Fifty times a year we need the dry tail section of a 200 m underwater vehicle, which at its front seam (0) continues a Ø210 tube with a Ø198 H8 socket, Ø200 over its first 15.5 mm, for two 190 x 3.55 O-rings, six M5 screws 11 mm in and, 102.5 mm below the axis, a 3 mm dowel in the seam, and at 360 mm meets a Ø116 thruster whose Ø100 spigot, Ø101.4 over its last 12 mm, reaches 68 mm forward, carries two 95 x 2 O-rings and takes four M4. Four fin drives stand at 90°: at 259 mm a Ø20 seal cartridge with a Ø39 flange seats 74 mm from the axis on four M3, and ahead of it a fixed fin, 12 x 56 mm at its root 88.5 mm out, is held by two M5 at 167.5 and 198 mm that lean aft by 12.5°, the forward one pulling up to 6.4 kN. A Ø165.6 plate with the servos enters from the front and seats at 142 mm on four M4 and two 3 mm dowels at 78 mm radius.

Sea pressure wants an even round wall, while the fins want thick metal in a few places. I turn the section from thick 6061-T6 tube, its skin one arc of 1,400 mm radius that runs on into the thruster.

The bore follows that skin in steps and leaves at least 3.9 mm between the fins' seats. At 2 MPa the hoop stress there is about 2 × 104/3.9 = 53 MPa. It closes in to 74 mm radius from 142 to 203 mm, which gives the servo plate its shoulder and puts 14.5 mm under the fins' roots. Their M5 threads end blind in that ring, so they cannot leak. A second ring of 64 mm radius, from 245 to 273 mm, gives each cartridge a 10 mm deep bore to seal in.

Each fin stands in a milled slot with a level floor, 8.7 mm deep in front and 0.5 mm aft, with a dowel to place it. The cartridges' bores have a lead-in for their O-rings.

The part in FreeCAD (millimetres):

```python
"""Tail cone. Dry inside; holds the four fin drives. Origin: its front seam."""

import math

import FreeCAD as App
import Part
from FreeCAD import Vector

PITCH = {3: 0.5, 4: 0.7, 5: 0.8, 6: 1, 8: 1.25, 10: 1.5, 12: 1.5, 16: 1.5, 24: 1.5}
CLEARANCE = {3: 3.4, 4: 4.5, 5: 5.5, 6: 6.6}
SUNK_HEAD = 2.24  # ISO 10642 head, in thread diameters
PILOT_PITCHES = 2  # drilled beyond a blind thread
EDGE = 0.5  # broken edges and lead-ins
SLIDE_FIT = 0.04  # off the radius of the hull spigot
HULL_R = 105
TAIL_L = 360
TAIL_ARC = 1400  # the tail and the thruster follow one arc
SOCKET_R, SPIGOT_L = 99, 40
STEP_R = 100
STEP_L = 15
STEP_RAMP_L = 4
STEP_PLAY = 0.1
SPIGOT_R, SPIGOT_STEP_R = SOCKET_R - SLIDE_FIT, STEP_R - STEP_PLAY
SPIGOT_BORE_R, SPIGOT_RELIEF_R, SPIGOT_RELIEF_L = 87, 92, 24
SPIGOT_ROOT_R, SPIGOT_ROOT = 95, (-9, 3)  # the bore under the seam
LEAD_IN_L, LEAD_IN = 3, 0.8  # 15 degrees
HULL_GROOVE_R = 96.2
HULL_GROOVE_W = 4.8
HULL_GROOVES = (22, 30)
JOINT_SCREW_X, JOINT_ANGLES, JOINT_THREAD_L = 11, range(0, 360, 60), 8.4
M4_THREAD_L = 9.2
DOWEL_D = 3
DOWEL_R = 102.5
DOWEL_ANGLE = 180
DOWEL_HOLE_L = 5.5
CORNER_ANGLES = (45, 135, 225, 315)
SPIDER_SEAT_X = 142
SPIDER_SCREW_R = 78
SPIDER_DOWEL_ANGLES = (33, 237)
TAIL_BORE = ((-SPIGOT_ROOT[1], -SPIGOT_ROOT[0], SPIGOT_ROOT_R), (-SPIGOT_ROOT[0], 55, 100), (55, 85, 98.5), (85, 112, 96.5), (112, 139, 94),
             (139, SPIDER_SEAT_X, 83), (SPIDER_SEAT_X, 203, 74), (203, 220, 83.5), (220, 236, 81),
             (236, 245, 70.5), (245, 273, 64), (273, 290, 70.5), (290, 308, 66.5), (308, 326, 62.5))
FIN_STATION = 259
FIN_ANGLES = (0, 90, 180, 270)
SWEEP_ANGLE = 12.5
FIN_ROOT_Z = 88.5
FIN_SLOT_X, FIN_SLOT_L, FIN_SLOT_W, FIN_SLOT_R = -79.5, 63, 12.2, 4.5
FIN_SCREW_XS = (-91.5, -61)
FIN_SCREW_THREAD_L = 8.6
FIN_SPOT_D, FIN_SPOT_DEPTH = 6, 0.8  # squares the mouth of each slanted hole
FIN_DOWEL_X = -102
CARTRIDGE_D = 20
CARTRIDGE_SEAT_Z = 74
CARTRIDGE_POCKET_D = 39.4
CARTRIDGE_SCREW_R = 14.5
CARTRIDGE_THREAD_L = 6
HOUSING_R = 50
HOUSING_SCREW_X = -8
HOUSING_SCREW_R = 58.7
HOUSING_SINK_R = 63
HOUSING_STEP_R, HOUSING_STEP_L = 50.8, 12  # the rings pass the screws' holes untouched, as in the hull's joints


def outline(*points):
    """A face through (x, y) points; a point with a third value is reached by an arc of that radius."""
    edges = []
    for a, b in zip(points, points[1:] + points[:1]):
        start, end = Vector(a[0], a[1], 0), Vector(b[0], b[1], 0)
        if len(b) > 2:
            chord = end - start
            sagitta = b[2] - math.sqrt(b[2]**2 - (chord.Length / 2)**2)
            middle = (start + end) * 0.5 + Vector(-chord.y, chord.x, 0) * (sagitta / chord.Length)
            edges.append(Part.Arc(start, middle, end).toShape())
        else:
            edges.append(Part.LineSegment(start, end).toShape())
    return Part.Face(Part.Wire(edges))


def pos(x, y, z):
    return App.Placement(Vector(x, y, z), App.Rotation())


def rot(axis, angle):
    return App.Placement(Vector(0, 0, 0), App.Rotation(axis, angle))


def outward(angle):
    return Vector(0, -math.sin(math.radians(angle)), math.cos(math.radians(angle)))


def radial(x, r, angles):
    """Places round the X axis whose Z points outward."""
    return [rot(Vector(1, 0, 0), a) * pos(x, 0, r) for a in angles]


def facing(x, way, spots):
    """Places on the cross-section at x, at (y, z), whose Z points aft (1) or forward (-1)."""
    return [pos(x, y, z) * rot(Vector(0, 1, 0), 90 * way) for y, z in spots]


def circle(r, angles):
    return [(outward(a).y * r, outward(a).z * r) for a in angles]


def flat(z, spots, x=0):
    """Places on a level face, at (x, y)."""
    return [pos(x + u, v, z) for u, v in spots]


def each(frames, places):
    return [frame * place for frame in frames for place in places]


def cut_at(body, places, tool):
    return body.cut([tool.transformed(place.toMatrix()) for place in places])


def drilled(body, places, d, depth):
    return cut_at(body, places, Part.makeCylinder(d / 2, depth, Vector(0, 0, -depth)))


def tapped(body, places, d, depth):
    """Blind threads, with the pilot hole that runs on below them."""
    body = drilled(body, places, d, depth)
    return drilled(body, places, d - PITCH[d], depth + PILOT_PITCHES * PITCH[d])


def countersunk(body, places, d, depth, sink=0.0):
    """Clearance holes with 90 degree countersinks."""
    head_r = SUNK_HEAD * d / 2 + sink
    body = drilled(body, places, CLEARANCE[d], depth)
    return cut_at(body, places, Part.makeCone(0, head_r, head_r, Vector(0, 0, -head_r)))


def groove(start, width, land_r, floor_r):
    return [(start, land_r), (start, floor_r), (start + width, floor_r), (start + width, land_r)]


def bore(steps):
    """The outline of a stepped bore."""
    return [(x, r) for start, end, r in steps for x in (start, end)]


def spigot(seam, way):
    """The outline of a hull spigot, from the skin to its tip."""
    points = [(-EDGE, HULL_R), (0, HULL_R - EDGE), (0, SPIGOT_STEP_R), (STEP_L, SPIGOT_STEP_R), (STEP_L + STEP_RAMP_L, SPIGOT_R)]
    for start in HULL_GROOVES:
        points += groove(start, HULL_GROOVE_W, SPIGOT_R, HULL_GROOVE_R)
    points += [(SPIGOT_L - LEAD_IN_L, SPIGOT_R), (SPIGOT_L, SPIGOT_R - LEAD_IN)]
    return [(seam + way * x, r) for x, r in points]


def spigot_bore(seam, way):
    """Its inside, from the tip to its root: thick only under the screws."""
    relief = SPIGOT_L - SPIGOT_RELIEF_L
    return [(seam + way * x, r) for x, r in bore([(SPIGOT_L, relief, SPIGOT_RELIEF_R), (relief, SPIGOT_ROOT[1], SPIGOT_BORE_R)])]


def joint_screws(seam, way, r):
    return radial(seam + way * JOINT_SCREW_X, r, JOINT_ANGLES)


def joint_dowel(seam, way):
    return facing(seam, way, circle(DOWEL_R, [DOWEL_ANGLE]))


def tail_r(x):
    """The skin's radius, x behind the tail cone's front seam."""
    return HULL_R - TAIL_ARC + math.sqrt(TAIL_ARC**2 - x**2)


FIN_FRAMES = [pos(FIN_STATION, 0, 0) * rot(Vector(1, 0, 0), a) for a in FIN_ANGLES]  # in the tail cone
CARTRIDGE_SCREWS = circle(CARTRIDGE_SCREW_R, CORNER_ANGLES)
BELLY = rot(Vector(1, 0, 0), 180)
SPIDER_DOWELS = circle(SPIDER_SCREW_R, SPIDER_DOWEL_ANGLES)
FIN_SCREW_AXES = [pos(x, 0, FIN_ROOT_Z) * rot(Vector(0, 1, 0), SWEEP_ANGLE) for x in FIN_SCREW_XS]  # where they leave the fin's root

step = TAIL_L - HOUSING_STEP_L - EDGE
profile = outline(*spigot(0, -1)[::-1], (TAIL_L - EDGE, tail_r(TAIL_L - EDGE), TAIL_ARC), (TAIL_L, tail_r(TAIL_L) - EDGE),
                  (TAIL_L, HOUSING_STEP_R + EDGE), (TAIL_L - EDGE, HOUSING_STEP_R),
                  (step, HOUSING_STEP_R), (step - LEAD_IN_L, HOUSING_R), (TAIL_BORE[-1][1], HOUSING_R),
                  *bore(TAIL_BORE)[::-1], *spigot_bore(0, -1)[::-1])
cone = profile.revolve(Vector(0, 0, 0), Vector(1, 0, 0), 360)
cone = tapped(cone, joint_screws(0, -1, SPIGOT_STEP_R), 5, JOINT_THREAD_L)
cone = drilled(cone, facing(SPIDER_SEAT_X, -1, SPIDER_DOWELS), DOWEL_D, DOWEL_HOLE_L)
cone = drilled(cone, joint_dowel(0, -1), DOWEL_D, DOWEL_HOLE_L)
cone = tapped(cone, facing(SPIDER_SEAT_X, -1, circle(SPIDER_SCREW_R, CORNER_ANGLES)), 4, M4_THREAD_L)
cone = countersunk(cone, radial(TAIL_L + HOUSING_SCREW_X, HOUSING_SINK_R, CORNER_ANGLES), 4, 15, HOUSING_SINK_R - HOUSING_SCREW_R)

slot = Part.makeBox(FIN_SLOT_L, FIN_SLOT_W, 15, Vector(-FIN_SLOT_L / 2, -FIN_SLOT_W / 2, 0))
slot = slot.makeFillet(FIN_SLOT_R, [e for e in slot.Edges if e.BoundBox.ZLength > 14])
cone = cut_at(cone, each(FIN_FRAMES, [pos(FIN_SLOT_X, 0, FIN_ROOT_Z)]), slot)
spots = each(each(FIN_FRAMES, FIN_SCREW_AXES), [pos(0, 0, -FIN_SPOT_DEPTH)])
cone = drilled(cone, each(spots, [BELLY]), FIN_SPOT_D, 2 * FIN_SPOT_DEPTH)
cone = tapped(cone, spots, 5, FIN_SCREW_THREAD_L)
cone = drilled(cone, each(FIN_FRAMES, [pos(FIN_DOWEL_X, 0, FIN_ROOT_Z)]), DOWEL_D, DOWEL_HOLE_L)

seats = each(FIN_FRAMES, [pos(0, 0, CARTRIDGE_SEAT_Z)])
cone = drilled(cone, each(seats, [pos(0, 0, 15)]), CARTRIDGE_POCKET_D, 15)
cone = drilled(cone, seats, CARTRIDGE_D, 18)
cone = cut_at(cone, seats, Part.makeCone(CARTRIDGE_D / 2, CARTRIDGE_D / 2 + LEAD_IN, LEAD_IN, Vector(0, 0, -LEAD_IN)))
cone = tapped(cone, each(seats, flat(0, CARTRIDGE_SCREWS)), 3, CARTRIDGE_THREAD_L)

result = cone.removeSplitter()
Part.show(result)
```
